A toy quadcopter needs something at each corner that meets the wall before the propeller does. Heights are from the body's seam, radii from the rotor axis, angles from outboard.

- Propeller: 136 mm across, blades no lower than 25 mm; its hub, 5.5 mm across, comes down to 17.2.
- Protect against flat walls met head-on or side-on, which lie 45° to either side. Reach no more than 100 mm.
- Pod: flat top at 7.5, out to 11.4 mm radius; a mast fills the middle to 6.7.
- Two tapered sockets, 5.0 × 2.8 mm at the bottom, 5.5 deep, long side tangential, at radius 10.3 and ±36°.
- A sprung hook at 0°, 3.6 mm wide: face at radius 8.1, barb to 9.0, barb's underside at 11.4, top at 12.7. It bends inward.
- Fitted and removed by hand. The 127 g aircraft may fall 1.5 m onto it (1.9 J).
- 200,000 a year.

Polypropylene, moulded, because this part has to bend in a crash and spring back. Whether it takes the full 1.9 J is for a drop test.

The shape is an open loop: two spokes at ±49° and an outer bar at 81.5 mm radius. The spread carries the bar past the 45° directions, and the reach leaves 13.5 mm between a wall and the blade tips. The spokes leave the pod low and rise outward, so they pass well under the blades.

The bar is 2.8 mm wide and the spokes 4.2, all 3.2 mm thick. The outer half of each spoke is cored from below to a 1.2 mm roof, which saves mass. The inner half stays solid, and the root is up to 3.8 mm thick; these cool last and may show sink marks.

Two pegs, 0.05 mm oversize, take the spokes' bending. They are 5.5 mm long, so they enter before the root meets the hook. A ramp under the root then pushes the hook aside by 0.5 mm, and it closes over a square seat at 11.3 mm.

CAD program (FreeCAD, mm):

```python
"""Guard."""

import math
import FreeCAD as App
import Part
from FreeCAD import Vector

WALL = 1.0
DRAFT = 0.6
PRESS = 0.05
SLIP = 0.1
LEAD_IN = 0.3
CLEAR = 0.3
POD_R = 13.5
POD_H = 7.5
HOOK_X = 7.0
HOOK_T = 1.1
HOOK_W = 3.6
HOOK_REACH = 0.9
HOOK_Z = 11.4
HOOK_GAP = 1.0
PEG_R = 10.3
PEG_ANGLE = 36
PEG_W = 5.0
PEG_T = 2.8
PEG_L = 5.5  # the pegs enter before the guard meets the hook
HUB_TOP = 30
GUARD_R = 81.5
GUARD_BAR_W = 2.8
GUARD_SPOKE_W = 4.2
GUARD_T = 3.2
GUARD_SPREAD = 49
GUARD_ROOT_R = 8.65
GUARD_ROOT_OUT_R = 14
GUARD_CORNER_R = 8
GUARD_EDGE_R = 0.6
GUARD_BOWL = [(0, 9.0), (14, 8.7), (32, 8.5), (50, 10.1), (70, 13.3), (82, 14.9), (95, 16), (115, 17), (135, 17.5)]
GUARD_TILT = 4.5
GUARD_CATCH = (8.5, 10.5)  # square-edged seat for the hook
GUARD_RAMP_H = 2.3
GUARD_GROOVE = (44, 72)  # cored out under each spoke
GUARD_GROOVE_W = 2.0
GUARD_GROOVE_ROOF = 1.2

ORIGIN = Vector(0, 0, 0)
UP = Vector(0, 0, 1)


def polar(radius, degrees):
    return radius * math.cos(math.radians(degrees)), radius * math.sin(math.radians(degrees))


def slot(spacing, radius, z):
    """A slot's outline along x at height z, with its end centres this far apart."""
    x = spacing / 2
    a, b = Vector(-x, -radius, z), Vector(x, -radius, z)
    c, d = Vector(x, radius, z), Vector(-x, radius, z)
    return Part.Wire([
        Part.LineSegment(a, b).toShape(),
        Part.Arc(b, Vector(x + radius, 0, z), c).toShape(),
        Part.LineSegment(c, d).toShape(),
        Part.Arc(d, Vector(-x - radius, 0, z), a).toShape(),
    ])


def rib(length, width, start, end):
    """A drafted block along z that has this plan at start and widens toward end."""
    plans = []
    for z, grow in ((start, 0), (end, abs(end - start) * math.tan(math.radians(DRAFT)))):
        x0, x1, y = -grow, length + grow, width / 2 + grow
        plans.append(Part.makePolygon([Vector(x0, -y, z), Vector(x1, -y, z), Vector(x1, y, z), Vector(x0, y, z), Vector(x0, -y, z)]))
    return Part.makeLoft(plans, True, True)


def peg(grow, start, end):
    """An oblong peg, enlarged by grow on each side for its press fit; it has this plan at start and widens toward end."""
    radius = PEG_T / 2 + grow
    spread = (end - start) * math.tan(math.radians(DRAFT))
    body = Part.makeLoft([slot(PEG_W - PEG_T, radius, start), slot(PEG_W - PEG_T, radius + spread, end)], True, True)
    return body.rotated(ORIGIN, UP, 90)


def half_section(points, y):
    """A closed outline of (x, height) points, parallel to the XZ plane at y."""
    return Part.Face(Part.makePolygon([Vector(x, y, z) for x, z in points + points[:1]]))


def guard_bowl(above, below):
    """The layer about the guard's middle surface."""
    skins = []
    for lift in (above, -below):
        curve = Part.BSplineCurve()
        curve.interpolate([Vector(r, 0, z + lift) for r, z in GUARD_BOWL])
        skins.append(curve.toShape())
    axis_end, rim_end = [
        Part.makeLine(Vector(r, 0, z + above), Vector(r, 0, z - below)) for r, z in (GUARD_BOWL[0], GUARD_BOWL[-1])
    ]
    section = Part.Face(Part.Wire([skins[0], rim_end, skins[1], axis_end]))
    bowl = section.revolve(ORIGIN, UP, 360)
    bowl.Placement = App.Placement(ORIGIN, App.Rotation(Vector(0, 1, 0), -GUARD_TILT) * App.Rotation(UP, 180))
    return bowl


def guard_sector(inner, outer, grow, inner_corner_r=0, outer_corner_r=0):
    """The ring sector between the two spokes' centre lines, widened by grow on each side."""
    sides, inner_ends, outer_ends = [], [], []
    for side in (-1, 1):
        along = Vector(*polar(1, side * GUARD_SPREAD), 0)
        inward = Vector(*polar(1, side * (GUARD_SPREAD - 90)), 0)
        corners, line_ends = [], []
        for radius, reach, corner_r, ring_ends in (
            (inner, inner + inner_corner_r, inner_corner_r, inner_ends),
            (outer, outer - outer_corner_r, outer_corner_r, outer_ends),
        ):
            offset = corner_r - grow
            centre = inward * offset + along * math.sqrt(reach**2 - offset**2)
            on_line = centre - inward * corner_r
            on_ring = centre * (radius / reach)
            if corner_r > 0:
                toward = (on_line + on_ring) * 0.5 - centre
                middle = centre + toward * (corner_r / toward.Length)
                corners.append(Part.Arc(on_line, middle, on_ring).toShape())
            line_ends.append(on_line)
            ring_ends.append(on_ring)
        # From the inner ring to the outer one
        sides.append(corners[:1] + [Part.makeLine(*line_ends)] + corners[1:])
    inner_arc = Part.Arc(inner_ends[0], Vector(inner, 0, 0), inner_ends[1]).toShape()
    outer_arc = Part.Arc(outer_ends[0], Vector(outer, 0, 0), outer_ends[1]).toShape()
    return Part.Face(Part.Wire(sides[0] + [outer_arc] + sides[1][::-1] + [inner_arc]))


groove_layer = guard_bowl(GUARD_T / 2 - GUARD_GROOVE_ROOF, GUARD_T)
grooves = []
for side in (-1, 1):
    groove = Part.Face(slot(GUARD_GROOVE[1] - GUARD_GROOVE[0], GUARD_GROOVE_W / 2, 0)).extrude(UP * HUB_TOP)
    groove = groove.translated(Vector(sum(GUARD_GROOVE) / 2, 0, 0)).rotated(ORIGIN, UP, side * GUARD_SPREAD)
    grooves.append(groove.common(groove_layer))

outline = guard_sector(GUARD_ROOT_R, GUARD_R, GUARD_SPOKE_W / 2, WALL, GUARD_CORNER_R)
opening = guard_sector(GUARD_ROOT_OUT_R, GUARD_R - GUARD_BAR_W, -GUARD_SPOKE_W / 2, WALL, GUARD_CORNER_R - GUARD_BAR_W)
guard = outline.extrude(UP * HUB_TOP).cut(opening.extrude(UP * HUB_TOP))
guard = guard.common(guard_bowl(GUARD_T / 2, GUARD_T / 2))
skin_faces = sorted(guard.Faces, key=lambda face: face.Area)[-2:]
guard = guard.makeFillet(GUARD_EDGE_R, [e for face in skin_faces for e in face.Edges])
guard = guard.cut(grooves)

# Flat foot on the pod's top, with the hook's seat and two pegs that take the spokes' bending
foot = guard_sector(GUARD_ROOT_R + SLIP, POD_R - WALL, 0).extrude(UP * (GUARD_T / 2))
foot = foot.translated(Vector(0, 0, POD_H))
seat = rib(GUARD_CATCH[1] - GUARD_CATCH[0], HOOK_W, HOOK_Z - SLIP, POD_H)
seat = seat.translated(Vector(GUARD_CATCH[0], 0, 0))
guard = guard.fuse(foot).fuse(seat).removeSplitter()

# A ramp under the seat pushes the hook aside
mouth, ramp = HOOK_X + HOOK_T + HOOK_REACH + CLEAR, POD_H + GUARD_RAMP_H
ramp_half_w = HOOK_W / 2 + HOOK_GAP
ramp_section = half_section([(HOOK_X, POD_H), (mouth, POD_H), (GUARD_CATCH[0] - SLIP, ramp), (HOOK_X, ramp)], -ramp_half_w)
guard = guard.cut(ramp_section.extrude(Vector(0, 2 * ramp_half_w, 0)))

body = peg(PRESS / 2, POD_H - PEG_L, POD_H)
body = body.makeChamfer(LEAD_IN, [e for e in body.Edges if e.CenterOfMass.z < POD_H - PEG_L + 0.01])
pegs = [body.translated(Vector(PEG_R, 0, 0)).rotated(ORIGIN, UP, side * PEG_ANGLE) for side in (-1, 1)]
guard = guard.multiFuse(pegs).removeSplitter()

result = guard
Part.show(result)
```
